- Closes a window in the rear wall of a desktop machine and carries its two electrical connections.
- Datum: window centre, seen from outside, y up. Window 196 x 66 mm; M4 threads in the wall at (±106, ±39); the wall is flat for 60 mm above and below the centre.
- Mains inlet IEC C14 at (-66, 8): body 27 x 31.5, screws M3, 40 apart in x.
- Circuit board 120 x 56 behind the panel, centred on (30, 0), with four M3 fixings at 110 x 46. Its 25-pole D-sub socket comes through at the board's centre; jack posts 47.04 apart.
- An M4 earth point near the inlet.
- Load: 60 N when a mains plug is pushed in.
- Workshop air with chips; handled by students. 150 a year.

The panel is flat and full of odd cut-outs, which suits a laser and needs no tool. I take 1.5 mm DC01 steel, 226 x 94 mm, so it laps the window by about 15 mm all round and reaches the four wall screws.

The plug's 60 N act across the 66 mm window height: 60 x 66 / 4 = 990 N mm. Counting only 10 mm of sheet to the left of the inlet's screws and 20 mm to the right, the stress is 990 / (30 x 1.5² / 6) = 88 MPa. Steel carries that without a stiffening bend.

The board hangs on four standoffs pressed into 4.2 mm holes, and two jack posts tie the D-sub to the panel, so plug forces go into the panel and not into the solder. The earth stud is clinched at (-66, -22), just below the inlet. Powder coat covers the sheet, but the earth point is masked for bare contact.

CAD program (CadQuery, mm):

```python
"""Rear panel. ."""

import cadquery as cq

SIDES = (-1, 1)
CLEAR = {2.5: 2.9, 3: 3.4, 4: 4.5, 5: 5.5, 6: 6.6, 8: 9}
CLINCH_FIT = 4  # hole of an M4 clinch stud
SHEET = 1.5
REAR_PANEL = (226, 94)
REAR_SCREW_AT = [(s * 106, t * 39) for s in SIDES for t in SIDES]
INLET_AT, INLET_CUT, INLET_PITCH, REAR_EARTH_AT = (-66, 8), (27.5, 32), 40, (-66, -22)  # IEC 60320 C14
BOARD_AT = (30, 0)
BOARD_HOLE_AT = [(s * 55, t * 23) for s in SIDES for t in SIDES]
DSUB_CUT, DSUB_PITCH = (41, 11.4), 47.04  # D-subminiature 25
STANDOFF_AT = [(BOARD_AT[0] + x, BOARD_AT[1] + y) for x, y in BOARD_HOLE_AT]
INLET_SCREW_AT = [(INLET_AT[0] + s * INLET_PITCH / 2, INLET_AT[1]) for s in SIDES]
DSUB_SCREW_AT = [(BOARD_AT[0] + s * DSUB_PITCH / 2, BOARD_AT[1]) for s in SIDES]

panel = cq.Workplane("XY").rect(*REAR_PANEL).extrude(SHEET).edges("|Z").fillet(3)

for points, d in ((REAR_SCREW_AT, CLEAR[4]), ([REAR_EARTH_AT], CLINCH_FIT), (STANDOFF_AT, 4.2), (INLET_SCREW_AT, CLEAR[3]), (DSUB_SCREW_AT, 3.1)):
    panel = panel.faces(">Z").workplane(origin=(0, 0, SHEET)).pushPoints(points).hole(d)

for point, size, r in ((INLET_AT, INLET_CUT, 1.5), (BOARD_AT, DSUB_CUT, 3.4)):
    cutout = cq.Workplane("XY").center(*point).rect(*size).extrude(SHEET).edges("|Z").fillet(r)
    panel = panel.cut(cutout)

result = panel
```
